The nose electronics of a farm drone need a floor and a sealed tub under a removable cover; 400 a year. Measure from the front crossbeam's top centre: x right, y forward, z up, in mm. The crossbeam is 30 wide, with M4 threads at (±60, 0). M5 screw heads, 8.5 across and 5 high, stand on it at (±132, 0). Side beams, 30 wide and level with it, run at x ±165 and end at y 20. The cover's skirt is 2.5 thick; its outline at z -55 has its outer corners at (±188, -60), (±188, 31), (±153, 82), (±80, 88) and (±58, 101), with radii of 18, 16, 16, 12 and 16. It is cut away round the camera and, behind y 11, round the frame. The cover's seal follows a 248 × 116 line, corners 14, centred at y 13, on a rim at z 17. M3 screws rise into the cover at (±106, -22) and (±54, 83), z 31. Two power boards screw down at (±14, 27) and (±14, 61), undersides at z -43.2. Flight electronics lie above the crossbeam. Power cables enter through 25 mm grommets at both sides, y 44, z -30. Aerials sit outside the tub at (±147, -10), z 41, over the frame's corners. A camera stands at z -51.5, screwed from below at (±16, 86), and a 16 mm payload socket passes the floor at (-92, 44). Small leads and a 10 mm vent pass the walls. Expect rain and dust.

One moulding replaces a floor, a box and separate brackets, and leaves few joints to leak. PC-ABS in a V0 grade suits a housing that holds high-current boards.

The floor is 2.5 mm thick and steps up over the crossbeam, where two M4 screws hold it. That forms a high shelf for the flight electronics and a deep well for the power boards. The tub's wall is 1.8 mm at the rim and thickens by half a degree a side toward the floor, which is its draft. Tapered wells let a driver reach the cover screws from below without opening the tub.

Each aerial stands on a hollow mast, tied to the tub by two 1.8 mm ribs, so the cover lifts off with no lead on it.

Moulding the six holes in the tub's walls would need slides. At 400 a year I drill them in a jig and keep a mould that simply opens and shuts.

The part in build123d (millimetres):

```python
"""Nose tray. The front crossbeam's top centre is at (0, 296, 520) here, with the brief's axes. Entries under -1, and those named rear, tail, plug, spacer or lamp, are for a similar tray at the tail."""

import functools
import math
from build123d import *

def sin(a): return math.sin(math.radians(a))


def cos(a): return math.cos(math.radians(a))


def tan(a): return math.tan(math.radians(a))


ARM_Z = 490
SIDES = (1, -1)
BEAM_W = 30
BEAM_H = 60
BEAM_BOTTOM, BEAM_TOP = ARM_Z - BEAM_H / 2, ARM_Z + BEAM_H / 2
CROSS_Y = {1: 296, -1: -250}  # front and rear crossbeam
CROSS_FRONT = CROSS_Y[1] + BEAM_W / 2
TRAY_SCREW_X = 60
LEAD_WAY_D = 8  # passes a signal lead with its plug
WALL = 2.5
NOSE_PLAN = [(188, 236, 18), (188, 327, 16), (153, 378, 16), (80, 384, 12), (58, 397, 16)]  # the cover's outline, right half: x, y, radius
NUB_AT = (147, 286)
NUB_TOP = 574
CAMERA_SIZE = (80, 34)
TAIL_LAMP_Z = 478
TUB = {1: (124, 251, 367, 537), -1: (118, -333, -268, 514)}  # half width, rear, front and rim of each tray's sealed tub
FLOOR_Z = {1: 466, -1: BEAM_BOTTOM - WALL}
TUB_R = 14
RIM_T = 1.8
WELLS = {1: [(106, 274, 551), (54, 379, 551)], -1: [(135, -277, 533), (131, -321, 526)]}  # x, y, top
RIB_T = 1.8
FITTING_HOLE, VENT_AT = 10, {1: (-30, 515), -1: (60, 497)}  # a membrane vent in each tub: the barometer reads the open air
AERIAL_H = 9
AERIAL_TOP = NUB_TOP - WALL - 1.5
MAST_D, MAST_AT, MAST_ROOT, MAST_RIB_TOP = 16, (NUB_AT[0], NUB_AT[1] - 2.5), (TUB[1][0], 276), 532  # each satellite aerial stands on a mast, ribbed to the tub
PAYLOAD_SOCKET_AT = (-92, 340)
PANEL_THREAD = (16, 1.5, 10)
BOARD_Y, BOARD_TOP, BOARD_T = {1: 340, -1: -300}, 480, 3.2
BOARD_Z = BOARD_TOP - BOARD_T
REAR_BOARD_HOLES = [(x, y) for x in (-26, 26) for y in (-22, 2)]
FRONT_BOARD_X = 35
FRONT_BOARD_HOLES = [(-21, -17), (-21, 17)]
PLUG_SCREWS = [(x, z) for x in (-26, 26) for z in (486, 499)]
GROMMET_HOLE = 25
SHELF_Z = BEAM_TOP + WALL
LAMP_STUB_Z = 4.5
CAMERA_Z, CAMERA_SCREWS = FLOOR_Z[1] + WALL + CAMERA_SIZE[1] / 2, [(-16, 382), (16, 382)]
LOW, HIGH = (Align.CENTER, Align.CENTER, Align.MIN), (Align.CENTER, Align.CENTER, Align.MAX)
TAP_DRILL = {3: 2.5, 4: 3.3, 5: 4.2, 6: 5, 8: 6.8}
CLEAR = {3: 3.4, 4: 4.5, 5: 5.5, 6: 6.6, 8: 9}


def point(place, *p):
    return (place * Pos(*p)).position


def way(place, *v):
    return point(place, *v) - place.position


def facing(at, up):
    return Plane(Vector(at), z_dir=Vector(up)).location


def rounded(corners, plane=Plane.XY):
    """A polygon through (x, y) or (x, y, radius)."""
    with BuildSketch() as outline:
        Polygon(*[c[:2] for c in corners], align=None)
        for x, y, r in (c for c in corners if len(c) > 2 and c[2]):
            fillet(outline.vertices().sort_by_distance((x, y, 0))[0], r)
    face = outline.face()
    return plane * (face if face.normal_at().Z > 0 else -face)


def both_sides(half):
    return half + [(-c[0], *c[1:]) for c in reversed(half)]


def hole(at, along, d, depth, tap_depth=0):
    """A drilled hole; with tap_depth, d is its thread."""
    drilled = {"at": list(at), "along": list(along), "d": TAP_DRILL[d] if tap_depth else d, "depth": depth}
    return drilled | {"tap": d, "tap_depth": tap_depth} if tap_depth else drilled


def drills(holes):
    """The room that these holes take."""
    rooms = []
    for h in holes:
        r, mouth, neck = h["d"] / 2, h.get("tap", h["d"]) / 2, h.get("tap_depth", 0)
        steps = [(mouth, -neck), (r, -neck)] if neck else []
        with BuildPart() as room:
            revolve(rounded([(0, 0), (mouth, 0), *steps, (r, -h["depth"]), (0, -h["depth"] - r * tan(31))], Plane.XZ), Axis.Z)
        rooms.append(facing(h["at"], -Vector(h["along"])) * room.part)
    return rooms


def inward(face, inset):
    smaller = Face(face.outer_wire().offset_2d(-inset)) if inset else face
    return smaller if smaller.normal_at().dot(face.normal_at()) > 0 else -smaller


def plan_outline(plan, z, inset):
    return inward(rounded(both_sides(plan), Plane.XY.offset(z)), inset)


def tub_ring(end, z, width):
    """A band of this width on the line of a tray's tub."""
    half, rear, front, _ = TUB[end]
    with BuildSketch(Plane.XY.offset(z)) as band:
        with Locations((0, (rear + front) / 2)):
            RectangleRounded(2 * half + width, front - rear + width, TUB_R + width / 2)
            RectangleRounded(2 * half - width, front - rear - width, TUB_R - width / 2, mode=Mode.SUBTRACT)
    return band.sketch.faces()[0]


def tub_wall(end, z, tip, height):
    """A wall on that line which thickens from its tip at z, by half a degree a side."""
    root = tub_ring(end, z + height, tip + 2 * abs(height) * tan(0.5))
    rims = [(face.outer_wire(), face.inner_wires()[0]) for face in (tub_ring(end, z, tip), root)]
    outside, inside = (Solid.make_loft(list(wires), ruled=True) for wires in zip(*rims))
    return outside.cut(inside)


def wells(end):
    return [(s * x, y, top) for x, y, top in WELLS[end] for s in SIDES]


def front_board_place(sx):
    return Pos(sx * FRONT_BOARD_X, BOARD_Y[1], BOARD_Z) * Rot(0, 0, 90 - 90 * sx)


REAR_BOARD_PLACE = Pos(0, BOARD_Y[-1], BOARD_Z)
BOARD_SCREWS = {1: [point(front_board_place(sx), *p) for sx in SIDES for p in FRONT_BOARD_HOLES], -1: [point(REAR_BOARD_PLACE, *p) for p in REAR_BOARD_HOLES]}
BUNDLE_Z = ARM_Z  # the height at which the cables pass the tubs' walls
AERIAL_HOLE_Y, AERIAL_HOLE_Z = 322, 526


def well_room(end, x, y, top):
    """Up this a driver reaches a cover screw."""
    deep = top - WALL - FLOOR_Z[end] + 1
    with BuildPart() as room:
        with Locations((x, y, top - WALL)):
            Cone(3.8 + deep * tan(0.7), 3.8, deep, align=HIGH)
            Cylinder(CLEAR[3] / 2, WALL, align=LOW)
    return room.part


def under_nose_tray(lift=0):
    """All that lies under the nose tray, which steps up over the crossbeam."""
    step = CROSS_FRONT + 0.5 + lift
    with BuildPart() as under:
        extrude(rounded([(200, 400), (430, 400), (430, FLOOR_Z[1] + lift), (step + 2, FLOOR_Z[1] + lift), (step, BEAM_TOP + lift), (200, BEAM_TOP + lift)], Plane.YZ), 230, both=True)
    return under.part


def on_wall(end, x, y, z, side):
    """On that face of a tub's front or rear wall which looks along y (side 1) or against it, with z off the face."""
    off = RIM_T / 2 + (TUB[end][3] - z) * tan(0.5)
    return Plane((x, y + side * off, z), x_dir=(-side, 0, 0), z_dir=(0, side * cos(0.5), sin(0.5))).location


LEAD_WAYS = [facing((0, TUB[1][2], CAMERA_Z), (0, 1, 0)), *(facing((s * TUB[1][0], AERIAL_HOLE_Y, AERIAL_HOLE_Z), (s, 0, 0)) for s in SIDES)]
VENT_WAYS = {end: on_wall(end, x, TUB[end][2 if end > 0 else 1], z, end) for end, (x, z) in VENT_AT.items()}
SPACER_WAYS = [facing((x, TUB[-1][2], z), (0, 1, 0)) for x, z in PLUG_SCREWS]
TAIL_LAMP_PLACE = on_wall(-1, 0, TUB[-1][1], TAIL_LAMP_Z, -1)


def tray_holes(end):
    ways = [(VENT_WAYS[end], FITTING_HOLE)]
    ways += [(place, LEAD_WAY_D) for place in LEAD_WAYS] if end > 0 else [(place, FITTING_HOLE) for place in (*SPACER_WAYS, TAIL_LAMP_PLACE * Pos(0, LAMP_STUB_Z))]
    return [*(hole((s * (TUB[end][0] + 2), BOARD_Y[end], BUNDLE_Z), (-s, 0, 0), GROMMET_HOLE, 5) for s in SIDES),
            *(hole(point(place, 0, 0, 2), way(place, 0, 0, -1), d, 5) for place, d in ways)]


def tray_fittings(end):
    """The tub, the wells of the cover screws and the bosses of the boards."""
    floor, rim = FLOOR_Z[end] + 1, TUB[end][3]
    with BuildPart() as fittings:
        add(tub_wall(end, rim, RIM_T, floor - rim))
        for x, y, top in wells(end):
            with Locations((x, y, top)):
                Cone(5.8 + (top - floor) * tan(0.7), 5.8, top - floor, align=HIGH)
        with Locations(*BOARD_SCREWS[end]):
            Cone(3.3, 3, BOARD_Z - floor, align=HIGH)
            Cone(1.1, 1.2, 9.5, align=HIGH, mode=Mode.SUBTRACT)
    return fittings.part


def mast_cone(s, inset):
    """The mast of a satellite aerial, or with inset the room inside it."""
    r, top = MAST_D / 2 - inset, AERIAL_TOP - AERIAL_H - inset
    with BuildPart() as cone:
        with Locations((s * MAST_AT[0], MAST_AT[1], top)):
            Cone(r + (top - BEAM_TOP) * tan(0.7), r, top - BEAM_TOP, align=HIGH)
    return cone.part


def mast_foot(s):
    """It lies on the frame, beside the head of an M5 screw in the crossbeam; two ribs tie the mast to the tub."""
    root, mast = Vector(s * MAST_ROOT[0], MAST_ROOT[1], BEAM_TOP), Vector(s * MAST_AT[0], MAST_AT[1], BEAM_TOP)
    along, half = Plane(mast, x_dir=mast - root, z_dir=(0, 0, 1)), MAST_D / 2 - RIB_T
    with BuildPart() as foot:
        with BuildSketch(along):
            SlotCenterPoint((-(mast - root).length / 2, 0), (0, 0), MAST_D + 3)
        extrude(amount=WALL)
        with BuildSketch(along):
            with GridLocations(0, 2 * half, 1, 2):
                Rectangle((mast - root).length + half, RIB_T, align=(Align.MAX, Align.CENTER))
        extrude(amount=MAST_RIB_TOP - BEAM_TOP, taper=0.6)
        split(bisect_by=Plane(root, z_dir=(s, 0, 0)))
    return foot.part


@functools.cache
def make_nose_tray(drilled=True):
    half, rear, _, _ = TUB[1]
    with BuildPart() as tray:
        with BuildSketch(Plane.XY.offset(FLOOR_Z[1])):
            add(plan_outline(NOSE_PLAN, 0, WALL + 0.6))
            with Locations((0, CROSS_FRONT + 8)):
                Rectangle(400, 100, align=(Align.CENTER, Align.MAX), mode=Mode.SUBTRACT)
            with Locations((0, rear - 3)):
                RectangleRounded(2 * half + 6, 100, TUB_R + 3, align=(Align.CENTER, Align.MIN))
        extrude(amount=SHELF_Z - FLOOR_Z[1], taper=1)
        add(under_nose_tray(WALL), mode=Mode.INTERSECT)
        add(tray_fittings(1))
        add(under_nose_tray(), mode=Mode.SUBTRACT)
        add([well_room(1, *w) for w in wells(1)], mode=Mode.SUBTRACT)
        for s in SIDES:
            add([mast_foot(s), mast_cone(s, 0)])
            add(mast_cone(s, WALL), mode=Mode.SUBTRACT)
        with Locations((*PAYLOAD_SOCKET_AT, FLOOR_Z[1])):
            Cylinder(PANEL_THREAD[0] / 2 + 0.15, WALL, align=LOW, mode=Mode.SUBTRACT)
        with Locations(*[(s * TRAY_SCREW_X, CROSS_Y[1], BEAM_TOP) for s in SIDES]):
            Cylinder(CLEAR[4] / 2, WALL, align=LOW, mode=Mode.SUBTRACT)
        with Locations(*[(*p, FLOOR_Z[1]) for p in CAMERA_SCREWS]):
            Cylinder(CLEAR[3] / 2, WALL, align=LOW, mode=Mode.SUBTRACT)
        if drilled:
            add(drills(tray_holes(1)), mode=Mode.SUBTRACT)
    return tray.part


result = make_nose_tray()
```
